Inside the hollow ram of a wafer robot, the arm's cables and air tubes must part from those of the lift at a row of plugs that a fitter reaches from a hatch above; 200 such shelves are needed a year. It hangs on a flat side wall 12 mm thick, which can be drilled from outside, in a room 105 mm wide, with corners rounded to 12 mm, where the arm's motor plate begins 56.5 mm from the wall. It takes four crimp housings with bodies of 11.4 x 19.8, 11.4 x 11.4, 9 x 33 and 9 x 12 mm, which snap from below into 2 mm sheet with a 2 mm latch at each end, and two air unions with M10 x 1 threads.

The housings' latches call for 2 mm sheet, so the shelf is laser cut from that and folded once. Stainless steel needs no coating, which the latches could scrape off inside a clean-room machine.

It is 81 mm long and 54 mm deep, which leaves 2.5 mm to the motor plate when the shoulder is lowered in. The four openings are 0.4 mm wider than the housings, and 4.2 mm longer to let the latches through. Two 10.2 mm holes take the air unions. With all six in one sheet, the arm can be unplugged without touching the cables below.

The folded leg is 24 mm high and lies against the wall. It turns upward, so the wall under the shelf stays free for the rising cables. Two 5.4 mm holes, 40 mm apart, take pressed-in M4 nuts. The screws then come from outside the ram, and nobody has to hold a nut down in it.

The model, in build123d:

```python
"""Plug shelf. Under the hatch: here the arm's wires and tubes part from the lift's.
The wall's inner face lies on y = -139, the room spans x = -127 to -22, and the shelf's underside lies on z = 0."""

from dataclasses import dataclass
from build123d import *

SHEET, FRAME_SHEET = 1.5, 2  # bent on an inside radius of one thickness
TUBE_D = 4
OUTLET_UNION = (10, 15, TUBE_D)
CLINCH_NUTS = {3: (4.2, 6.3, 1.5), 4: (5.4, 7.9, 2)}
RAM_X = (-133, -16)
RAM_HALF = 151
RAM_MID = sum(RAM_X) / 2
RAM_SIDE = 12
RISER_X = -65
RISER_PITCH = 20
SHELF_X = (-115, -34)
SHELF_Y = -85
SHELF_LEG = 24
SHELF_UNIONS = [(RISER_X + RISER_PITCH, y) for y in (-121, -99)]
SHELF_SOCKETS = {"Swing power socket": (-65, -118.5, 4.2, 4), "Arm power socket": (-65, -95.5, 4.2, 2),
                 "Swing signal socket": (-85, -110, 3, 10), "Arm encoder socket": (-104, -100, 3, 3)}  # x, y, pitch, contacts in each of two rows
SOCKET_EAR = 2
Y = Vector(0, 1, 0)
Z = Vector(0, 0, 1)
CUT = Mode.SUBTRACT
KEEP = Mode.INTERSECT


@dataclass
class Screws:
    """Like screws that enter at points along way; heads lie sink deep, and the thread begins grip behind the entry."""
    kind: str
    d: float
    length: float
    way: Vector
    points: list
    grip: float = 0
    sink: float = 0

    @property
    def name(self):
        return "Jack post" if self.kind == "Jack" else f"{self.kind} screw M{self.d}x{self.length}"

    def entries(self, at=Pos()):
        return [at * Plane(point, z_dir=-self.way).location for point in self.points]


def about(middle, size):
    return middle - size / 2, middle + size / 2


SHELF_SCREWS = Screws("Countersunk", 4, 16, Y, [(x, -RAM_HALF, SHELF_LEG - 8) for x in about(RAM_MID, 40)], RAM_SIDE)


def block(x, y, z, mode=Mode.ADD, corner=0, along=Axis.Z):
    """A block over three spans, its edges along one axis rounded."""
    solid = Solid.make_box(*(max(s) - min(s) for s in (x, y, z)), Plane((min(x), min(y), min(z))))
    add(solid.fillet(corner, solid.edges().filter_by(along)) if corner else solid, mode=mode)


def rod(d, start, way, length, mode=Mode.ADD):
    add(Solid.make_cylinder(d / 2, length, Plane(start, z_dir=way)), mode=mode)


def disc(d, z, mode=Mode.ADD, at=(0, 0)):
    rod(d, (*at, min(z)), Z, max(z) - min(z), mode)


def fold(start, end, inward, along, leg, t=SHEET):
    """A bend with its leg, on the outer corner from start to end of a sheet that lies toward inward and stops 2 t short of it."""
    with BuildSketch() as section:
        with Locations((2 * t, 2 * t)):
            Circle(2 * t)
            Circle(t, mode=CUT)
        Rectangle(2 * t, 2 * t, align=Align.MIN, mode=KEEP)
        with Locations((0, 2 * t)):
            Rectangle(t, leg - 2 * t, align=Align.MIN)
    edge = Vector(end) - Vector(start)
    extrude(Plane(start, x_dir=inward, z_dir=inward.cross(along)) * section.sketch, amount=edge.length, dir=edge.normalized())


def clinch_holes(screws):
    for point in screws.points:
        rod(CLINCH_NUTS[screws.d][0], point, screws.way, screws.grip + FRAME_SHEET, CUT)


def socket_size(pitch, count):
    return 2 * pitch + 3, count * pitch + 3


t, wall = FRAME_SHEET, RAM_SIDE - RAM_HALF
with BuildPart() as shelf:
    block(SHELF_X, (wall + 2 * t, SHELF_Y), (0, t))
    fold((SHELF_X[0], wall, 0), (SHELF_X[1], wall, 0), Y, Z, SHELF_LEG, t)
    for x, y, *contacts in SHELF_SOCKETS.values():
        wide, long = socket_size(*contacts)
        block(about(x, wide + 0.4), about(y, long + 2 * SOCKET_EAR + 0.2), (0, t), CUT, 0.5)
    for at in SHELF_UNIONS:
        disc(OUTLET_UNION[0] + 0.2, (0, t), CUT, at)
    clinch_holes(SHELF_SCREWS)

result = shelf.part
```
